Part of a drone's spray head: it spins under a bowl and throws pesticide off its rim as fine droplets.

- Up to 2.5 litres a minute drop from the bowl's mouth, a ring that reaches 13 mm from the axis. The bowl's underside is 21 mm in radius and must stay clear; the spindle ends 11.5 mm below it.
- The motor gives 0.12 N m continuously and 0.25 at peak, at up to 14,000 rpm.
- The finest droplets need a rim speed of at least 55 m/s.
- The spindle is 6 mm in diameter, with a flat 2.5 mm from its axis over the last 10 mm and an M3 thread in its end.
- The liquid must spread evenly round the rim, and the part must run true.
- It meets pesticides and fertiliser, and is changed in the field with one key.
- 800 a year.

Torque fixes the size. Throwing 0.0417 kg/s off the rim at 14,000 rpm takes 0.12 N m at a radius of 44.3 mm, so the disc is 88 mm across. Its rim then runs at 64.5 m/s, above the 55 asked.

It is moulded in acetal, which stands the liquids and is light. Spinning stresses a rim of it by 1,410 × 64.5² = 5.9 MPa, far below its strength.

Liquid drops into a ring-shaped well, 14 mm in radius and 7 deep, just wider than the bowl's mouth. It climbs the well's sloping side and leaves through channels between 30 radial vanes, 1.2 mm high, which share it out evenly. A skirt, about 2 mm thick, stiffens the rim.

The hub has a D-shaped bore 9.5 mm deep. It is moulded without draft and keeps its 0.02 mm of play a side all the way up, as the bores of moulded gears do, so the flat bears and the spindle centres the disc over that whole depth. The flat is 1.66 mm wide from its middle to its edge, and sees 3 × 120 / (9.5 × 1.66²) = 14 MPa at the edge at 0.12 N m, and 29 at the peak of 0.25. Even if the play leaves only its outer 0.7 mm bearing, that makes 25 and 53, below acetal's yield of about 65. A draft of 0.6° would open the bore by 0.1 mm a side toward its mouth, and acetal would give only about half of that under the load. The flat would then bear on its lower part alone, with about 55 MPa at 0.12 N m and 80 at the peak, above the yield, and the spindle would centre the disc only at the bore's foot. One M3 screw from below holds the disc.

The part in CadQuery (millimetres):

```python
"""Disc. z = 0 is its top. Liquid drops into the well and leaves by the channels between the vanes."""

import cadquery as cq

CLEAR = {3: 3.4, 4: 4.5, 5: 5.5, 6: 6.6}
DISC_D = 88
SPINDLE_D = 6
SPINDLE_FLAT = 2.5
WALL = 2.5
ROOT_R = 0.6

DISC_HUB, DISC_FACE = 9.5, -1.2

rim, r = DISC_D / 2, WALL / 2

profile = (
    cq.Sketch()
    .polygon([
        (0, 0), (5.3, 0), (5.5, -7), (14, -7), (19, DISC_FACE), (rim, DISC_FACE), (rim - 0.2, -9),
        (rim - 2.2, -9), (rim - 2.5, -3.6), (20, -3.6), (15, -DISC_HUB), (6, -DISC_HUB), (5.8, -12), (0, -12), (0, 0),
    ])
    .vertices(
        cq.selectors.BoxSelector((5, -7.1, -1), (rim - 2, -3.5, 1))
        + cq.selectors.BoxSelector((5.9, -DISC_HUB - 0.1, -1), (6.1, -DISC_HUB + 0.1, 1))
    )
    .fillet(r)
)

vanes = (
    cq.Workplane("XY", origin=(0, 0, DISC_FACE))
    .polarArray((rim + 19) / 2, 0, 360, 30)
    .box(rim - 21, 1.4, -DISC_FACE, centered=(True, True, False))
)

disc = (
    cq.Workplane("XZ")
    .placeSketch(profile)
    .revolve(360, (0, 0, 0), (0, 1, 0))
    .union(vanes)
    .edges("%LINE")
    .edges(cq.selectors.BoxSelector((-rim, -rim, DISC_FACE - 0.1), (rim, rim, DISC_FACE + 0.1)))
    .fillet(ROOT_R)
)

# without draft, so that the flat bears over its whole depth
spindle = (
    cq.Workplane("XY", origin=(0, 0, -DISC_HUB))
    .circle((SPINDLE_D + 0.04) / 2)
    .extrude(DISC_HUB)
    .intersect(
        cq.Workplane("XY", origin=(-4, 0, -DISC_HUB))
        .box(4 + SPINDLE_FLAT + 0.02, 8, DISC_HUB, centered=(False, True, False))
    )
)
screw = cq.Workplane("XY").circle(CLEAR[3] / 2).extrude(-12)

result = disc.cut(spindle).cut(screw)
```
